Wear in a pair of crimping pliers is taken up by turning an eccentric pin in the frame. This part locks the pin at the chosen angle.

- The pin ends in a 5.95 mm square with 0.7 mm corner radii, standing 1.7 mm out of the frame plate.
- An M3 screw enters the same plate 8.2 mm from the pin's axis. Its head is 5.5 mm across.
- The throw is 0.4 mm, and its steps must not exceed 0.06 mm.
- The setting must hold through 10,000 crimps, even if the screw loosens slightly.
- A technician changes it with a screwdriver and a hex key, through a round window of 18.6 mm diameter centred on the pin, which runs into a 7.1 mm one over the screw.
- Annual quantity: 20,000. Dust and oil are present.

A step of 0.06 mm on a 0.4 mm throw allows at most 8.6° between settings. That would take 42 notches, far too many for a 3 mm screw at 8.2 mm radius. I cut 11 notches and let the square do the rest: as 11 and 4 share no factor, the four ways of fitting the disc give 44 settings, 8.2° and at most 0.057 mm apart.

The screw's shank stands in a 3.1 mm notch, so the lock is positive, and its head clamps the disc as well. The disc is 17 mm in diameter and passes through the window.

It is stamped from 1 mm spring steel strip. The webs between notches are 1.5 mm at their narrowest, wider than the strip is thick, so they pierce cleanly. The 6 mm square hole slips over the pin with 0.05 mm of play, and the square still stands 0.7 mm proud for the screwdriver.

The part in OpenSCAD (millimetres):

```openscad
// Setting disc.

$fn = 96;

SQUARE = 6;
SQUARE_R = 0.7;
DISC_D = 17;
DISC_T = 1;
NOTCHES = 11;  // on the square's four flats they give 44 settings
NOTCH_W = 3.1;
NOTCH_R = 8.2;

module notches() {
    for (i = [0 : NOTCHES - 1])
        rotate(180 + i * 360 / NOTCHES)
            hull()
                for (x = [NOTCH_R, DISC_D - NOTCH_R])
                    translate([x, 0])
                        circle(d = NOTCH_W);
}

module square_hole() {
    offset(r = SQUARE_R)
        offset(delta = -SQUARE_R)
            square(SQUARE, center = true);
}

module disc() {
    linear_extrude(DISC_T)
        difference() {
            circle(d = DISC_D);
            notches();
            square_hole();
        }
}

disc();
```
